One unused socket opening in a plastic instrument case has to be closed until a later model needs it. Each case has one such opening, and 5,000 cases are built a year.

Datum: centre of the recess floor round the opening.
- The recess is 18.2 square at the case's face and 0.8 deep, with corners of 3.5 and sides that slope in by 10°.
- The opening in its floor is 15 wide and 13.8 high, centred 0.5 above the datum, with corners of 2 at the top and 0.5 at the sill. The wall there is 1.4 thick.
- The wall ends 5.8 below the datum until the bottom half of the case is fitted, so the piece can slide in from that edge. The bottom half then closes the opening's sill.
- It must not rattle or be pulled out from the front, and must go in without tools or glue.
- Clean-room air, 0 to 40 °C, wiped with a damp cloth.

Because the wall is open at its lower edge during assembly, the plug can have grooves that slide over the opening's two sides. The closed case then traps it.

It is injection moulded in TPE, soft enough to grip without glue. The grooves are 1.2 wide for a wall of 1.4, so the plate and two side tabs pinch the wall by 0.2 and stop any rattle. The tabs span 17, which puts 1 mm behind the wall on each side against a pull from the front.

The front plate is 17.5 square and 1.6 thick, with rounded edges. It clears the recess's sloping sides and stands 0.8 proud of the case. The neck is 0.2 smaller than the opening all round. It is hollow from behind, with walls of 1.1, to avoid a thick lump that would sink the visible face.

The mould parts behind the plate, so no parting line crosses the face. Two slides form the grooves.

The part in FreeCAD (millimetres):

```python
"""Blanking plug. Face up, with the back of its plate at z = 0; the soft plate and two tabs pinch the case's wall."""

import math

import FreeCAD as App
import Part
from FreeCAD import Vector

DRAFT = 3
WALL = 2.2
ROOT_R = 0.6
CORE_DRAFT = 1
PLAY = 0.2
BEZEL_Z = 14.4
BEZEL_DEEP = 0.8
WINDOW_W, WINDOW_H, WINDOW_Z, WINDOW_TOP_R, WINDOW_SILL_R = 15, 13.8, 14.9, 2, 0.5
PLUG, PLUG_R, PLUG_T, PLUG_EDGE_R = 17.5, 3.2, 1.6, 0.7
PLUG_WALL, PLUG_TAB_W, PLUG_TAB_H, PLUG_PINCH = 1.1, 17, 8, 0.2
PLUG_GROOVE = WALL - BEZEL_DEEP - PLUG_PINCH


def outline(width, height, top_r, sill_r, y, z):
    """A rectangle centred on (0, y, z), with its own corner radii at the top and at the sill."""
    right, top = width / 2, height / 2
    corners = [
        (right - top_r, top - top_r, top_r),
        (top_r - right, top - top_r, top_r),
        (sill_r - right, sill_r - top, sill_r),
        (right - sill_r, sill_r - top, sill_r),
    ]
    arcs = [
        Part.makeCircle(r, Vector(cx, y + cy, z), Vector(0, 0, 1), 90 * i, 90 * (i + 1))
        for i, (cx, cy, r) in enumerate(corners)
    ]
    edges = []
    for arc, following in zip(arcs, arcs[1:] + arcs[:1]):
        edges += [arc, Part.makeLine(arc.Vertexes[-1].Point, following.Vertexes[0].Point)]
    return Part.Wire(edges)


def drafted(width, height, top_r, sill_r, y, amount, angle):
    """Extrudes an outline from z = 0 with draft: it narrows by angle a side."""
    inset = abs(amount) * math.tan(math.radians(angle))
    start = outline(width, height, top_r, sill_r, y, 0)
    end = outline(width - 2 * inset, height - 2 * inset, top_r - inset, sill_r - inset, y, amount)
    return Part.makeLoft([start, end], True, True)


def window_core(less, angle):
    return drafted(WINDOW_W - 2 * less, WINDOW_H - 2 * less, WINDOW_TOP_R, WINDOW_SILL_R,
                   WINDOW_Z - BEZEL_Z, -PLUG_GROOVE - PLUG_WALL, angle)


plate = drafted(PLUG, PLUG, PLUG_R, PLUG_R, 0, PLUG_T, DRAFT)
plate = plate.makeFillet(PLUG_EDGE_R, [e for e in plate.Edges if e.CenterOfMass.z > PLUG_T - 0.001])

tabs = Part.makeBox(PLUG_TAB_W, PLUG_TAB_H, PLUG_WALL,
                    Vector(-PLUG_TAB_W / 2, -PLUG_TAB_H / 2, -PLUG_GROOVE - PLUG_WALL))
plug = plate.fuse(window_core(PLAY, CORE_DRAFT)).removeSplitter()
plug = plug.fuse(tabs).removeSplitter()
plug = plug.cut(window_core(PLAY + PLUG_WALL, -CORE_DRAFT)).removeSplitter()

# The pocket's floor lies on the origin
origin = Part.Vertex(0, 0, 0)
floor = min(plug.Faces, key=lambda f: f.distToShape(origin)[0])
plug = plug.makeFillet(ROOT_R / 2, floor.Edges)

result = plug
Part.show(result)
```
